Design the core of a robot's welding torch: it joins the torch cable to a replaceable neck, and passes 300 A, wire and gas.

Heights are from its lower end face, upward.

- Neck: copper tube, 15.875 mm, entering 13 mm, with a 12.5 × 1.5 mm O-ring on its end. Its collar meets the end face, and has a tooth 5.98 mm wide and 3 mm high that sets the angle of the neck's bend.
- A nut, M24 × 1.5, draws the neck up. It reaches 18 mm high.
- Insulating sleeve: phenolic laminate, 28 mm outside, bore 22 mm from 20 to 63 mm, then 14.5 mm up to 95 mm. The holder clamps round it, and it must not slip.
- Torch cable: M10 × 1 male, from above.
- A 4 mm wire liner runs through the middle, with gas at 0.5 bar around it.
- A push of 150 N may act 275 mm below the face and 74 mm beside the axis, square to the plane of the neck's bend.

Quantity: 1,000 a year.

Brass C360 carries the current, cuts clean threads and doesn't rust, so the body is turned from bar in one piece, and only the slot is milled.

**Neck end.** The seat is 15.9 mm wide and 14.2 mm deep. That leaves 1.2 mm above the neck, which squeezes the 1.5 mm O-ring by a fifth. A slot 6 mm wide and 3.5 mm deep takes the tooth with 0.02 mm of play, and the tooth doesn't reach its floor, so the faces still meet and carry current. The M24 thread stands above a plain 21.5 mm nose that leads the nut on.

**Middle.** A press fit, 22.05 mm in 22 mm, grips the sleeve. An 8 mm bore leaves 38 mm² round the liner for gas.

**Cable end.** A 14.3 mm stub, with 12 mm of M10 × 1 thread, ends 3 mm inside the sleeve.

The push makes 41 N m, about 52 MPa at the root of the M24 thread. It also twists the body by 11 N m. With a friction of 0.15 and a modulus of 7 GPa for the laminate, the press fit alone holds about 17 N m, and the holder's clamp adds to that.

CAD program (CadQuery, mm):

```python
"""Torch body. z points up, and the lower end face lies at z = -95."""

import cadquery as cq

NECK_SEAT = 15.9
NECK_KEY, NECK_KEY_H, COLLAR_Z = 6, 3, (-101, -95)  # the tooth that indexes the bent neck
GAS_BORE = 8

STUB_BORE = 14.5
BODY_TOP = -3
BODY_STEP = -32
SLEEVE_END = -75
NECK_TOP = -82
NECK_RING_GAP = 1.2
CABLE_THREAD, CABLE_DEPTH = 10, -17

EASE, SHOULDER_EASE = 0.5, 0.2925  # chamfers on the square outside corners

stub, step = STUB_BORE - 0.2, BODY_STEP - 0.5
bottom, seat_top = COLLAR_Z[1], NECK_TOP + NECK_RING_GAP

# (diameter, z)
profile = [
    (GAS_BORE, CABLE_DEPTH),
    (CABLE_THREAD - 1, CABLE_DEPTH),
    (CABLE_THREAD - 1, CABLE_DEPTH + 2),
    (CABLE_THREAD, CABLE_DEPTH + 2),
    (CABLE_THREAD, BODY_TOP - EASE),
    (CABLE_THREAD + 2 * EASE, BODY_TOP),
    (stub - 2 * EASE, BODY_TOP),
    (stub, BODY_TOP - EASE),
    (stub, step),
    (22.05 - 2 * EASE, step),
    (22.05, step - EASE),
    (22.05, SLEEVE_END),
    (24 - 2 * SHOULDER_EASE, SLEEVE_END),
    (24, SLEEVE_END - SHOULDER_EASE),
    (24, -89),
    (21.5, -90.5),
    (21.5, bottom + EASE),
    (21.5 - 2 * EASE, bottom),
    (NECK_SEAT + 2 * EASE, bottom),
    (NECK_SEAT, bottom + EASE),
    (NECK_SEAT, seat_top),
    (GAS_BORE + 2 * EASE, seat_top),
    (GAS_BORE, seat_top + EASE),
]

# M10 x 1 for the torch cable, M24 x 1.5 for the neck nut
body = (
    cq.Workplane("XZ")
    .polyline([(d / 2, z) for d, z in profile])
    .close()
    .revolve(360, (0, 0, 0), (0, 1, 0))
)

# H7, for the collar's tooth
keyway = (
    cq.Workplane("XY", origin=(0, 0, bottom))
    .box(NECK_KEY, 15, NECK_KEY_H + 0.5, centered=(True, False, False))
)

result = body.cut(keyway)
```
